Each gearbox of our teaching robot is clamped under a deck between two identical upright pieces, and I'd like you to design that piece. A robot has four, so we need 12,000 a year.

Take the deck's top face as datum. The deck is 3 mm thick and has openings of 3.35 x 12.15 mm for the pieces; the outer opening is a notch in the deck's edge. The gearbox is 18.7 mm wide with flat sides, and its top should touch the deck's underside. Two M3 screws go through gearbox and both pieces, 5.45 and 22.95 mm below the datum.

The worst load is a pupil tugging a wheel downward, which pulls the outer piece down with about 36 N. Pupils fit it themselves, from above.

A flat T does the job. It drops through the deck from above and hangs by its head, so it needs no fixing of its own until the gearbox is bolted in. Laser-cut 3 mm acrylic fits the 3.35 mm opening, and the 11.8 mm stem has the same 0.35 mm of play along it.

The head is 16 mm wide and 5 mm high, so it rests on the deck by about 1.9 mm at each end. With 36 N on a 14 mm span it bends at 126 / 12.5 = 10 MPa. At a screw hole, 8.2 x 3 mm of plate remains, and the pull there is only 1.5 MPa.

The holes are 3.6 mm, wide for M3, so that the gearbox can be pushed up against the deck before the screws are tightened. Below the lower hole 2.95 mm of plate is left. The corners at the very top and bottom are rounded to 2 mm.

The model, in build123d:

```python
"""Motor holder."""

from functools import cache
from build123d import *

M3_COARSE = 3.6
CASE_H = 22.4
MOUNT_PITCH = 17.5
DECK_T = 3.0
HOLDER_W = 11.8
HOLDER_HEAD = (16.0, 5.0)
HOLDER_DROP = 13.5


@cache
def make_motor_holder():
    """A T that hangs by its head on the lower deck; the origin lies between the two bolt holes."""
    neck = CASE_H / 2 + DECK_T
    with BuildPart() as holder:
        with BuildSketch() as tee:
            with Locations((0, neck)):
                Rectangle(HOLDER_W, neck + HOLDER_DROP, align=(Align.CENTER, Align.MAX))
                Rectangle(*HOLDER_HEAD, align=(Align.CENTER, Align.MIN))
            rows = tee.vertices().group_by(Axis.Y)
            fillet(rows[0] + rows[-1], 2.0)
            with GridLocations(0, MOUNT_PITCH, 1, 2):  # wide, so that the gearbox is set against the deck before it is bolted
                Circle(M3_COARSE / 2, mode=Mode.SUBTRACT)
        extrude(amount=DECK_T)
    return holder.part


result = make_motor_holder()
```
